- One of two supports that carry a battery tray level over the V-shaped bottom of a survey boat.
- Datum: bow x = 0, keel z = 0, port is -y; mm.
- Tray: underside at z = 62, with M4 screws 12 long at x = 270 and 340, y = -100. The tray is 1.2 thick.
- Hull's inside (ASA) at y = -100: z = 49 at x = 245, 41 at x = 305, 33.5 at x = 365. Outboard it rises by 26°, 22° and 18° there.
- Ribs stand across the boat, with faces at x = 245 and 365.
- Load: half of a 6 kg battery, 30 N, plus jolts.
- The tray's screws must be renewable; the space outboard cannot be reached.
- Bilge water.
- 100 a year.

The underside is a twisted surface: the hull both falls aft and flattens. Printing makes that shape without a tool, and ASA bonds to the ASA hull.

The bearer is a strip 12 mm wide that fills the 120 mm between the ribs. Along its middle it grows from about 13 mm high forward to 27 where the drain notch begins, with a 0.15 mm glue line under it. At 30 N over the 112 x 12 mm of its foot that is glued, the pressure is 0.02 MPa, so the width serves the nuts more than the load.

Each screw has a 4.5 mm hole and, 6 mm down, a slot for a stainless M4 nut, which bilge water does not rust onto its screw. The slot opens inboard, where a hand can reach, and its 7.3 mm width keeps the nut from turning. It is 5.6 mm high because the screw reaches 10.8 mm down, past the 3.2 mm nut; the slot ends at 11.6.

A drain notch crosses the foot at the aft end, where the hull is lowest. Without it the bearer would dam the bilge water: the hull rises outboard, so up to 27 mm of water could stand behind the bearer's aft end, where no one can reach it. The notch is 8 mm long, and its level roof is 6 mm above the foot's outboard edge and 10 above the inboard one. It is kept free of glue.

It is printed upside down on its level top. That face comes out flat for the tray, and the slots are short bridges that need no support.

The model, in CadQuery:

```python
"""Port bearer. The origin is in the middle of its top, at x = 305, y = -100, z = 62 in the boat; x points aft, y inboard and z up."""

import math
import cadquery as cq


def tan(degrees):
    return math.tan(math.radians(degrees))


WALL = 2
BOND = 0.15                                 # glue line
KEEL_R = 22
STEM_Z, STEM_RUN, STEM_POWER = 142, 215, 2  # the keel sweeps up to the stem
DEADRISE, BOW_DEADRISE = 13, 30             # degrees
BOW_VEE_X, BOW_VEE_FORE, BOW_VEE_AFT = 130, 190, 370
BATTERY_X = 305
BATTERY_TRAY_Z = 62
BEARER_Y, BEARER_W, BEARER_L, BEARER_PITCH = 100, 12, 120, 70
NUT_SLOT_W, NUT_SLOT_H, NUT_SLOT_Z = 7.3, 5.6, -6   # for an M4 nut
DRAIN_L, DRAIN_H = 8, 6                     # lets out the bilge water from behind the bearer


def bottom_z(x, y):
    """Height of the V bottom, which deepens toward the forefoot."""
    keel = STEM_Z * max(1 - x / STEM_RUN, 0) ** STEM_POWER
    reach = (x - BOW_VEE_X) / (BOW_VEE_AFT if x > BOW_VEE_X else BOW_VEE_FORE)
    rise = DEADRISE + (BOW_DEADRISE - DEADRISE) * (1 + math.cos(math.pi * min(abs(reach), 1))) / 2
    return keel + abs(y) * tan(rise) - KEEL_R * (math.hypot(1, tan(rise)) - 1)


def bottom_point(x, y, inset):
    """(y, z) of the bottom, moved in square to its face."""
    along, across = bottom_z(x + 0.5, y) - bottom_z(x - 0.5, y), bottom_z(x, y + 1) - bottom_z(x, y)
    return y, bottom_z(x, y) + inset * math.sqrt(1 + along ** 2 + across ** 2)


def make_starboard_bearer():
    """Bonded on the V bottom; its level top carries the battery tray, whose nuts slide in from inboard."""
    sections = []
    for k in range(-2, 3):
        x = k * BEARER_L / 4
        foot = [(y, bottom_point(BATTERY_X + x, BEARER_Y + y, WALL + BOND)[1] - BATTERY_TRAY_Z) for y in (-BEARER_W / 2, BEARER_W / 2)]
        outline = [*foot, (BEARER_W / 2, 0), (-BEARER_W / 2, 0)]
        sections.append(cq.Wire.makePolygon([cq.Vector(x, y, z) for y, z in outline], close=True))
    bearer = cq.Workplane(obj=cq.Solid.makeLoft(sections))

    holes = cq.Workplane("XY").rarray(BEARER_PITCH, 1, 2, 1).circle(2.25).extrude(NUT_SLOT_Z)
    nut_slots = (
        cq.Workplane("XY", origin=(0, 4.2 - BEARER_W / 2, NUT_SLOT_Z))
        .rarray(BEARER_PITCH, 1, 2, 1)
        .rect(NUT_SLOT_W, BEARER_W)
        .extrude(-NUT_SLOT_H)
    )
    drain = (
        cq.Workplane("XY", origin=(BEARER_L / 2, 0, foot[1][1] + DRAIN_H))    # foot is now the aft end's, and its second point is outboard
        .rect(2 * DRAIN_L, 2 * BEARER_W)
        .extrude(-3 * DRAIN_H)
    )
    return bearer.cut(holes).cut(nut_slots).cut(drain)


result = make_starboard_bearer().mirror("XZ")
```
